The switch must snap whatever the hand does, so a spring-driven lever turns freely first and then takes the blades' shaft along. Please design that lever.

It turns on the shaft's 11.7 mm journal, joined to a sleeve of 12 mm bore and 15 mm outside. Angles are from the open blades' direction, positive away from the back wall. Switch off, a drive pin sits at 15 mm radius, 149 degrees, and a spring pin at 17.5 mm, −21 degrees. Both have 6 mm tails. The spring's far end is fixed at −84 degrees.

The lever turns 111 degrees toward the back wall, the shaft only the last 45. The shaft's dog lies at 180 degrees, from 10.5 to 19 mm radius, 0.5 mm in front of the axis to 10.5 mm behind.

Between the shaft's shoulder and the spring there is 7.3 mm. The spring pushes with up to 307 N; a jammed handle, with 130 N at 170 mm, a crank arm of 109 mm and a bail with arms of 169 and 59 mm, puts 130 × 170 / 109 × 169 / 59 = about 580 N on the drive pin. 1,500 a year.

All the timing of the snap can sit in one flat profile, so this is a laser-cut plate with no bends. It is 5 mm S355, zinc plated, because its edge strikes the dog at every opening. The thickness fits the 7.3 mm space.

A wide notch gives the lost motion. One side lies 0.1 mm from the dog when the switch is off. The other meets it after 111 − 45 = 66 degrees.

The spring passes dead centre after 84 − 21 = 63 degrees. On closing, the notch therefore picks up the dog 3 degrees later. On the way back it has 66 − 48 = 18 degrees of free run past dead centre, and hits the dog with speed.

Round the bore the notch leaves a hub of 9.75 mm radius, which clears the dog. The bore is 12.2 mm, slightly larger than the sleeve's, so the long sleeve does the guiding.

The pin holes are 6.1 mm, with at least 3.8 mm of steel round them. The drive pin's 580 N makes 580 / (6 × 5) = 19 MPa of bearing pressure.

The model, in build123d:

```python
"""Cam. Its notch takes up the dog 3 degrees past dead centre on closing, and 18 past it, with a blow, on opening."""

from math import atan2, cos, degrees, hypot, radians, sin
from build123d import *

HEAVY = 5
PIVOT_TAIL = 6
JOURNAL = 12
ROTOR_THROW, CAM_THROW, DEAD_CENTRE = 45, 111, 63
SPRING_R = 17.5
DRIVE_R = 15
DRIVE_ANGLE = 149
DOG_RS = (10.5, 19)
DOG_SIDES = (0.5, -10.5)
POST_ANGLE = -84


def polar(r, angle, origin=(0, 0)):
    return origin[0] + r * cos(radians(angle)), origin[1] + r * sin(radians(angle))


def bearing(a, b):
    return degrees(atan2(b[1] - a[1], b[0] - a[0]))


def swung(point, angle, origin=(0, 0)):
    return polar(hypot(*point), bearing((0, 0), point) + angle, origin)


CAM_PINS = (polar(DRIVE_R, DRIVE_ANGLE), polar(SPRING_R, POST_ANGLE + DEAD_CENTRE))


def outline(*points):
    """A face through (x, y) or (x, y, corner radius)."""
    with BuildSketch() as face:
        Polygon(*[p[:2] for p in points])
        for x, y, r in (p for p in points if len(p) == 3):
            fillet(face.vertices().sort_by_distance((x, y, 0))[0], r)
    return face.face()


def discs(d, points):
    return [Pos(*p) * Face(Wire.make_circle(d / 2)) for p in points]


def pad(faces, z0, z1, taper=0, mode=Mode.ADD):
    """Extrudes faces from z0 to z1 in the part being built; with a taper they narrow toward z1."""
    for face in faces if isinstance(faces, list) else faces.faces():
        solid = extrude(face, abs(z1 - z0), dir=(0, 0, 1), taper=taper, mode=Mode.PRIVATE)
        add(Pos(0, 0, z0) * (solid if z1 > z0 else solid.mirror(Plane.XY)), mode=mode)


def pocket(faces, z0, z1, taper=0):
    pad(faces, z0, z1, taper, Mode.SUBTRACT)


lost, rim, near, far = CAM_THROW - ROTOR_THROW, -DOG_RS[1] - 1, DOG_SIDES[0] + 0.1, DOG_SIDES[1] - 0.1
notch = [(rim, near, 1), (0, near), swung((0, far), lost), (*swung((rim, far), lost), 1)]
with BuildPart() as cam:
    pad([outline(*notch, (24, -14, 8), (24, 2, 8), (rim, 19, 6))] + discs(2 * DOG_RS[0] - 1.5, [(0, 0)]), 0, HEAVY)
    pocket(discs(JOURNAL + 0.2, [(0, 0)]) + discs(PIVOT_TAIL + 0.1, CAM_PINS), 0, HEAVY)

result = cam.part
```
